Two dummy rotary guns decorate a ride's shoulders, and this piece joins the barrels of each to the drum behind. The drum is an aluminium tube of 101.6 mm outside and 3 mm wall, closed at its far end by a welded cap and ending square against the piece's rear face; from its front stand six tubes, 22.2 mm outside and 320 mm long, spaced evenly on a 68 mm circle, which with their rings weigh 1.1 kg. The gun shakes with the platform at up to half a g, is seen from close by, and has room for 140 mm in diameter. The need is 200 a year.

Shaking puts only about 16 N on the barrels, so looks and a sound joint decide. I turn the piece from 6061 bar: it welds to the drum, and its six seats can be drilled square to the rear face.

At the back a neck of 112 mm stands 5 mm proud of the drum all round, a ledge for the fillet weld. In front of it come a 4 mm groove and a 124 mm collar with a 5 mm chamfer, which give the gun its heavy look.

The seats are 22.5 mm in diameter, leaving a thin gap for glue, and 25 mm deep, a little more than a barrel's diameter. That alone doesn't keep a barrel straight: the gap lets it lean by over 3 mm at its tip, so a jig must hold all six square to the front face while the glue sets. Between them 11.5 mm of metal remains. Left solid, the piece weighs about 1.6 kg. Hollowing it would save some of that, but costs another operation on a part nobody lifts.

The piece closes the capped drum, and without a vent the heated air would blow out through the last of the weld. So a 4 mm hole runs from the floor of one seat through the 33 mm behind it; this opens inside the drum, and the barrel hides it.

CAD program (CadQuery, mm):

```python
"""Breech."""

import cadquery as cq

BREECH_D, BREECH_L, BREECH_NECK, BREECH_GROOVE, BREECH_EDGE, BREECH_HOLE, BREECH_DEEP = 124, 58, (112, 24), (106, 4), 5, 22.5, 25
GUN_BARREL_R = 34
GUN_BARRELS = 6
BREECH_VENT = 4  # lets the heated air out of the drum while it is welded on


def turned(profile):
    """A round piece from its half section (r, z)."""
    return cq.Workplane("XZ").polyline(profile).close().revolve(360, (0, 0), (0, 1))


big, neck, step, root = BREECH_D / 2, BREECH_NECK[0] / 2, BREECH_NECK[1], BREECH_GROOVE[0] / 2
breech = (
    turned([
        (0, 0),
        (neck, 0),
        (neck, step - BREECH_GROOVE[1]),
        (root, step - BREECH_GROOVE[1]),
        (root, step),
        (big, step),
        (big, BREECH_L - BREECH_EDGE),
        (big - BREECH_EDGE, BREECH_L),
        (0, BREECH_L),
    ])
    .faces(">Z").workplane(origin=(0, 0, BREECH_L))
    .polarArray(GUN_BARREL_R, 0, 360, GUN_BARRELS)
    .hole(BREECH_HOLE, BREECH_DEEP)
    .faces(">Z").workplane(origin=(0, 0, BREECH_L))
    .pushPoints([(GUN_BARREL_R, 0)])  # from the floor of the first seat into the drum
    .hole(BREECH_VENT)
)

result = breech
```
